The left atrium of our heart simulator is a soft chamber that joins the inlet to the mitral valve, and muscle loops squeeze it by about 7 mm in diameter at its widest on every beat.

Its two ends have axes that meet at 46°; take that meeting point as datum. Toward the valve, the base flange's face lies 15 mm away, with a spigot 32 mm across that stands 5 mm out of it. On the other side, measured along the chamber's axis, the inlet's spigot is 41 mm across and reaches from 88 to 93 mm, where the inlet's shoulder begins. Both joints are bonded and must not leak.

A plate lies 45 mm below the axis. Three strips that carry the muscles stand 6.4 mm proud of the chamber, so keep its radius under 38 mm. Inside is mock blood at up to 28 mmHg. Five a year.

The chamber must give way to small muscles and still hold pressure, so it is silicone with a 1 mm wall. At 28 mmHg (3.7 kPa) and the widest radius of 32 mm, the wall sees 0.0037 x 32 / 1 = 0.12 MPa. The 1 mm is measured square to the chamber's axis, so on the slope behind the neck the wall thins to about 0.8 mm. There the axis lies 26 mm away, measured square to the wall, and the stress is the same: 0.0037 x 26 / 0.8 = 0.12 MPa.

Its outline is one smooth curve from a neck of 34 mm to a belly of 64 mm and back to 43 mm at the cuff. That leaves 6 mm to the limit on radius, and gives the strips a line without kinks to stand on.

The neck turns through 46° on a 22 mm radius. That bend uses 9.3 mm of the 15 mm lead, so the last 5.7 mm is straight and covers the 5 mm spigot. At the far end a straight cuff, 5 mm long, fits the 41 mm spigot, with a raised bead round it at the seam.

It is cast between two halves on a core. The core's 62 mm belly has to come out through the 41 mm cuff, a stretch of 1.51 times, which a thin silicone wall takes.

The model, in build123d:

```python
"""Atrium membrane. The origin is where the axes of its two ends meet; z, or t, runs along the chamber's axis to the inlet.
In the simulator it lies on its side, with the plate toward -y."""

import math
from build123d import *

MEMBRANE = 1
SEAM_BEAD = 2
MITRAL_SPIGOT = 32
ATRIUM_LEAD, ATRIUM_BEND_R, ATRIUM_HEADING = 15, 22, 44
ATRIUM_ROWS = [(17, 10), (24, 21), (30, 36), (32, 52), (30.5, 68), (26, 80), (21.5, 88)]  # radius, t
INLET_T = 93


def sin(degrees):
    return math.sin(math.radians(degrees))


def cos(degrees):
    return math.cos(math.radians(degrees))


def ring(outside, bore, plane=Plane.XY):
    with BuildSketch(plane) as section:
        Circle(outside / 2)
        Circle(bore / 2, mode=Mode.SUBTRACT)
    return section.sketch


def knee(outside, bore, lead, angle, radius, end):
    """A tube that comes in over lead, bends through angle at the origin and leaves along z."""
    way = Vector(sin(angle), 0, cos(angle))
    with BuildPart() as tube:
        with BuildLine() as path:
            FilletPolyline(-way * lead, (0, 0, 0), (0, 0, end), radius=radius)
        sweep(ring(outside, bore, Plane.XY.offset(end)), path.wire())
    return tube.part


def atrium_line(inset=0):
    """The atrium's outline from neck to cuff, in the plane of its sketch."""
    with BuildLine() as outline:
        Spline(*[(r - inset, t) for r, t in ATRIUM_ROWS], tangents=((0.4, 1), (-0.5, 1)))
    return outline.edge()


(neck_r, neck_t), (cuff_r, cuff_t) = ATRIUM_ROWS[0], ATRIUM_ROWS[-1]
with BuildPart() as atrium:
    with BuildSketch(Plane.XZ):
        with BuildLine():
            add([atrium_line(), atrium_line(MEMBRANE)])
            Line((neck_r, neck_t), (neck_r - MEMBRANE, neck_t))
            Polyline((cuff_r, cuff_t), (cuff_r, INLET_T), (cuff_r - MEMBRANE, INLET_T), (cuff_r - MEMBRANE, cuff_t))
        make_face()
    revolve(axis=Axis.Z)
    add(knee(2 * neck_r, MITRAL_SPIGOT, ATRIUM_LEAD, 90 - ATRIUM_HEADING, ATRIUM_BEND_R, neck_t))
    with Locations((0, 0, INLET_T - 0.7 * SEAM_BEAD)):
        Torus(cuff_r + 0.4, 0.6 * SEAM_BEAD)  # the bead of its seam with the inlet

result = atrium.part
```
